This is the tread piece of a rescue robot's track: it grips the ground and keeps the belt from walking off its wheels. It sits on the outside of a bought belt 100 mm wide and 10 mm thick, one every 46.69 mm; the belt can be punched at its middle, and 25 mm sprocket windows, 28 mm either side of the middle and halfway between neighbouring pieces, must stay open. The wheels inside the belt leave a central groove 20 mm wide and 17 mm deep, and outside there is room for 10 mm. One piece may have to carry 1.2 kN of weight or pass the track's full peak pull of 1.6 kN, in mud and over sharp rubble; 1,248 are needed a year.

At 1,248 a year a small mould pays, so I press the lug in natural rubber, in a flat mould that parts on the bonding face. The tread is 98 mm wide, 38 mm long at its base and 8 mm high, with sloping flanks and a crowned top. Four round bites keep the sprocket windows open.

About 2,900 mm² of base is left to bond, so the peak pull shears the joint with 1,600 / 2,900 = 0.55 MPa. A horn of 22 × 14 mm passes through the belt and keys the lug against sliding. It can't stand in for the glue: it has no head to stop it pulling out, and on its section of 266 mm² the peak pull alone would be 1,600 / 266 = 6 MPa of shear, too much for soft rubber. A lug that has come unstuck must be bonded again before the robot drives. The horn stands 14 mm proud inside the belt, with 3 mm to spare on each side of the wheels' groove and 3 mm at its bottom. Its tip narrows to 10 mm along the track, which helps it leave the mould.

The part in build123d (millimetres):

```python
"""Track lug. Bonded to the belt, and keyed to it by its guide horn, which passes through."""

import math
from build123d import *

def polar(r, angle, at=(0, 0)):
    return (at[0] + r * math.cos(math.radians(angle)), at[1] + r * math.sin(math.radians(angle)))


def grid(us, vs):
    return [(u, v) for u in us for v in vs]


def corners(u, v, at=(0, 0)):
    return grid((at[0] - u, at[0] + u), (at[1] - v, at[1] + v))


TRACK_W = 100
BAND_T = 10
LUG_H = 8
HORN_H = 14
TRACK_PITCHES = 52
WINDOW_D = 25
WINDOW_Y = 28
CORD_LINE, LUG_LONG, LUG_CROWN, HORN = 3, 38, 95, (22, 14)  # the middle of the belt's plies, from its inside; the guide horns
SPROCKET_AT = (-570, 150)
SPROCKET_R = 93.6
WHEEL_R = 83
IDLER_R = 70
ROLLER_R = 45
BOGIE_X = (-285, 95)
BOGIE_Z = 155
BOGIE_ARM = 90
BOGIE_DROP = BOGIE_Z - WHEEL_R - BAND_T - LUG_H
LEVER_AT = (BOGIE_X[1], BOGIE_Z)
IDLER_AT = (262, 42)
ROLLER_AT = (-189, 103)
WAYS = {"+X": (1, 0, 0), "-X": (-1, 0, 0), "+Y": (0, 1, 0), "-Y": (0, -1, 0), "+Z": (0, 0, 1), "-Z": (0, 0, -1)}


def outline(*points):
    """A polygon; a third number rounds that corner."""
    with BuildSketch(mode=Mode.PRIVATE) as sketch:
        flat = [p[:2] for p in points]
        Polygon(*(flat if turning(flat) > 0 else flat[::-1]), align=None)
        for u, v, radius in (p for p in points if len(p) == 3 and p[2]):
            fillet(sketch.vertices().sort_by_distance((u, v, 0))[0], radius)
    return sketch.sketch


def turning(points):
    return sum(a[0] * b[1] - a[1] * b[0] for a, b in zip(points, [*points[1:], points[0]]))


def disc(d, *points):
    with BuildSketch(mode=Mode.PRIVATE) as sketch:
        with Locations(*(points or [(0, 0)])):
            Circle(d / 2)
    return sketch.sketch


def wraps(circles):
    """Angles at which a band meets and leaves each (u, v, r), given anticlockwise."""
    leave = [math.degrees(math.atan2(b[1] - a[1], b[0] - a[0]) - math.acos((a[2] - b[2]) / math.dist(a[:2], b[:2])))
             for a, b in zip(circles, [*circles[1:], circles[0]])]
    return [(leave[k - 1], leave[k - 1] + (leave[k] - leave[k - 1]) % 360) for k in range(len(circles))]


def wrapped(*circles):
    """The outline of a band round circles."""
    arcs = [[polar(c[2], a, c) for a in (meet, (meet + leave) / 2, leave)] for c, (meet, leave) in zip(circles, wraps(circles))]
    with BuildSketch(mode=Mode.PRIVATE) as sketch:
        with BuildLine():
            for k, arc in enumerate(arcs):
                Line(arcs[k - 1][2], arc[0])
                ThreePointArc(*arc)
        make_face()
    return sketch.sketch


def slot(a, b, wide):
    return wrapped((*a, wide / 2), (*b, wide / 2))


def band_runs(circles):
    """Each circle with the band's angles on it, the length of its arc and of the straight after it."""
    return [(c, meet, leave, math.radians(leave - meet) * c[2], math.dist(polar(c[2], leave, c), polar(after[2], leave, after)))
            for c, after, (meet, leave) in zip(circles, [*circles[1:], circles[0]], wraps(circles))]


def band_length(circles):
    return sum(arc + straight for *_, arc, straight in band_runs(circles))


def pad(sketch, start, end, axis="Z", mode=Mode.ADD):
    plane = {"X": Plane.YZ.offset(start), "Y": Plane.XZ.offset(-start), "Z": Plane.XY.offset(start)}[axis]
    extrude(plane * sketch, amount=end - start, dir=WAYS["+" + axis], mode=mode)


def pocket(sketch, start, end, axis="Z"):
    pad(sketch, start, end, axis, Mode.SUBTRACT)


def moved(points, by):
    return [(u + by[0], v + by[1]) for u, v in points]


def track_wheels(out=0):
    """What the track wraps, anticlockwise from the sprocket."""
    low = BOGIE_Z - BOGIE_DROP
    idler, roller = moved([IDLER_AT, ROLLER_AT], LEVER_AT)
    return [(*SPROCKET_AT, SPROCKET_R + out), (BOGIE_X[0] - BOGIE_ARM, low, WHEEL_R + out), (BOGIE_X[1] + BOGIE_ARM, low, WHEEL_R + out),
            (*idler, IDLER_R + out), (*roller, ROLLER_R + out)]


def horn_outline(gap=0):
    long, wide = HORN
    return slot(((wide - long) / 2, 0), ((long - wide) / 2, 0), wide + gap)


half, wide, tip = LUG_LONG / 2, TRACK_W / 2 - 1, -BAND_T - HORN_H
pitch = band_length(track_wheels(CORD_LINE)) / TRACK_PITCHES
with BuildPart() as lug:
    pad(outline((-half, 0), (half, 0), (half - 4, LUG_H), (4 - half, LUG_H)) & disc(2 * LUG_CROWN, (0, LUG_H - LUG_CROWN)), -wide, wide, "Y")
    pad(outline((-wide, 0), (wide, 0), (wide, 2), (wide - 13, LUG_H + 0.5), (13 - wide, LUG_H + 0.5), (-wide, 2)), -half, half, "X", Mode.INTERSECT)
    pocket(disc(WINDOW_D, *corners(pitch / 2, WINDOW_Y)), 0, LUG_H)
    pad(horn_outline(), tip, 0)
    for side in (-1, 1):
        pocket(outline((side * 12, -BAND_T), (side * 12, tip), (side * 5, tip)), -wide, wide, "Y")

result = lug.part
```
